Design the elbow between an upright bar and a level torch arm. The datum is where their axes cross.

- Bar: 21.94 mm diameter, coming from above and ending 8 mm over the datum. An M8 stud projects 33 mm from its end.
- The stud takes an 18 mm spring washer, 2 mm thick, and a dome nut that needs 8 mm of thread.
- The arm must swing about the bar by hand and stay where it is put.
- Wrist: its 32 mm shoulder sits 40 mm out along the arm. Its shank is 15.95 mm in diameter and 24 mm long, with a groove 6.4 mm wide centred 16 mm from the shoulder and 14 mm in diameter at its floor.
- The wrist must roll without end, lock with a hand key and never fall out.
- If the torch lands on the work, 450 N pushes up, 98 mm from the bar.
- 300 a year.

When the torch lands, the hub tries to tip about the edge of the bar's end. The stud then holds 450 × (98 - 11) / 11 = 3.6 kN, or 97 MPa in an M8. Under the washer the aluminium sees about 18 MPa, which 6061-T6 bears easily. The socket's floor is pressed harder under the bar's edge, and that has to be tested.

The body is turned, 36 mm in diameter, and steps to 32 mm at the wrist's shoulder. A 22 mm socket, 10 mm deep, takes the bar's end and helps hold it square. On the far side a 19 mm flat, 15 mm below the axis, seats the washer. That leaves 23 mm between bar and washer, so 8 mm of stud remains for the nut. The spring washer keeps the swing stiff, but swinging also drags at the nut and could unscrew a dry one until the arm drops. So both ends of the stud get thread locker before they are screwed in, and the swing is set before the nut's hardens. To reset the swing later, the nut comes off and gets fresh locker.

The wrist's bore is 16 mm wide and 25 deep, 1 mm longer than the shank. It stops 4 mm short of the bar's socket. An M6 screw from the side enters the groove: slackened by half a turn, it still traps the wrist; tight, it locks the roll. But the groove is only 1 mm deep and the thread's pitch is 1 mm, so with this screw alone a full turn would let the wrist fall out with the torch. A second M6 thread opposite the first therefore takes a 10 mm set screw, run in to the groove's floor and backed off half a turn. At 0.5 mm off the floor it lets the wrist roll, yet reaches nearly 0.5 mm into the groove and traps the wrist even with the first screw out. Thread locker on its outer turns holds it there, clear of the wrist.

The model, in build123d:

```python
"""Arm hub. The arm runs along z; the upright bar enters from +x."""

from build123d import *

EDGE = 0.5  # broken edges and lead-ins
BAR_D = 22
POST_HOLE = 8.5
HUB_D = 36
HUB_L = 30
HUB_END = 40
HUB_SEAT = 8
HUB_SPOT = 15
HUB_SPOT_D = 19
WRIST_D = 32
WRIST_SHANK_D = 16
WRIST_SHANK_L = 24
WRIST_GROOVE_AT = 16
X, Y, Z = Vector(1, 0, 0), Vector(0, 1, 0), Vector(0, 0, 1)
DOWN = (Align.CENTER, Align.CENTER, Align.MAX)


def at(point, z_dir=Z, x_dir=None):
    """A place with its z axis, and if it matters its x axis, along the given ways."""
    return Location(Plane(origin=point, z_dir=z_dir, x_dir=x_dir))


def half_section(*corners):
    """The sketch of a turned piece, from corners (diameter, z) or (diameter, z, chamfer)."""
    spots, points = [Vector(c[0] / 2, c[1]) for c in corners], []
    for k, corner in enumerate(corners):
        if len(corner) == 3:
            points += [spots[k] + (spots[n % len(spots)] - spots[k]).normalized() * corner[2] for n in (k - 1, k + 1)]
        else:
            points.append(spots[k])
    with BuildSketch(Plane.XZ) as section:
        with BuildLine():
            Polyline(*points, close=True)
        make_face()
    return section.sketch


def sink(d, depth):
    Cylinder(d / 2, depth, align=DOWN, mode=Mode.SUBTRACT)


def seat(d, depth):
    """A bore with its lead-in."""
    sink(d, depth)
    Cone(d / 2, d / 2 + EDGE, EDGE, align=DOWN, mode=Mode.SUBTRACT)


with BuildPart() as hub:
    revolve(half_section((0, -HUB_D / 2), (HUB_D, -HUB_D / 2, 3), (HUB_D, HUB_L, 1), (WRIST_D, HUB_L), (WRIST_D, HUB_END, EDGE), (0, HUB_END)), Axis.Z)
    with Locations((0, 0, HUB_END)):
        seat(WRIST_SHANK_D, WRIST_SHANK_L + 1)
    with Locations(at((HUB_D / 2, 0, 0), X)):
        sink(BAR_D, HUB_D / 2 - HUB_SEAT)
        sink(POST_HOLE, HUB_D)
    with Locations(at((-HUB_D / 2, 0, 0), -X)):
        sink(HUB_SPOT_D, HUB_D / 2 - HUB_SPOT)
    with Locations(*[at((0, s * HUB_D / 2, HUB_END - WRIST_GROOVE_AT), Y * s) for s in (-1, 1)]):  # the roll screw, and the set screw that traps the wrist
        sink(6, HUB_D / 2)

result = hub.part
```
